- Job: ends the upward travel of a fork carriage inside its mast frame. Two blocks share the work.
- Carrier: the front face of a steel crosstie, 80 mm high.
- Striker: a 20 mm thick carriage plate, 240 to 260 mm from the mast's centreline. It has a level step between 4 and 23 mm in front of the tie.
- The step must stop level with the tie's lower edge.
- From 23 mm forwards, the same plate carries on upwards past the block and may not touch it.
- Outboard neighbour: the flange of the frame's upright channel. Its edge is 263 mm from the mast's centreline, and it reaches from the tie's face to 14 mm in front of it.
- Load: 10.8 kN upwards on each block, with the lift at its relief pressure and nothing taken off for the carriage's weight.
- Used at every full lift, in a greasy and dusty place.
- 300 a year.

This is a plain lug in compression, so I cut it from 20 mm S355 plate, the same thickness as the plate that strikes it, and weld it to the tie.

It stands 20 mm out from the tie. The passing plate starts at 23 mm, so 3 mm stay free. The step begins at 4 mm, which leaves 16 × 20 = 320 mm² in contact, and 10.8 kN presses that with 34 MPa.

The block is 40 mm high for the sake of its weld. The force acts about 12 mm in front of the tie, so the root sees 10,800 × 12 / (20 × 40² / 6) = 24 MPa of bending and 13.5 MPa of shear. The weld has less to work with: the channel's flange leaves only 3 mm on the outer side, too little for a torch, and the underside must stay flush. So the block gets a fillet of 5 mm throat down its whole inner side and over its top, 5 × (40 + 20) = 300 mm² in all. The worst spot is the inner fillet's lower end. The plain sum gives 10,800 × 12 × 26.7 / 53,300 = 65 MPa of bending there, but the weld is an L, so the block also tips sideways, and that makes it a quarter more, 81 MPa. To this come 36 MPa of shear and 30 MPa of twist, because the force acts to one side of the weld. Together that is √(81² + 36² + 30²) = 94 MPa, two fifths of the 240 MPa or so that a fillet on S355 bears. Its underside lies level with the tie's lower edge, where the step has to stop. No machining is needed.

CAD program (OpenSCAD, mm):

```openscad
// Stop block, seen from the side: the front is toward -x, the tie's front face is x = 54, its lower edge is y = 2048, and z runs through the block's thickness.

$fn = 96;

RAIL = [108, 46, 14];  // the mast frame's upright channels: depth, flange, wall; the tie lies on their rear
TIE_X0 = RAIL[0] / 2;
TOP_TIE_Z = [2048, 2128];
PLATE_T = 20;
STOP_BLOCK = [20, 40];  // the carriage's upper stop, on the top tie

translate([TIE_X0 - STOP_BLOCK[0], TOP_TIE_Z[0], 0])
    cube([STOP_BLOCK[0], STOP_BLOCK[1], PLATE_T]);
```
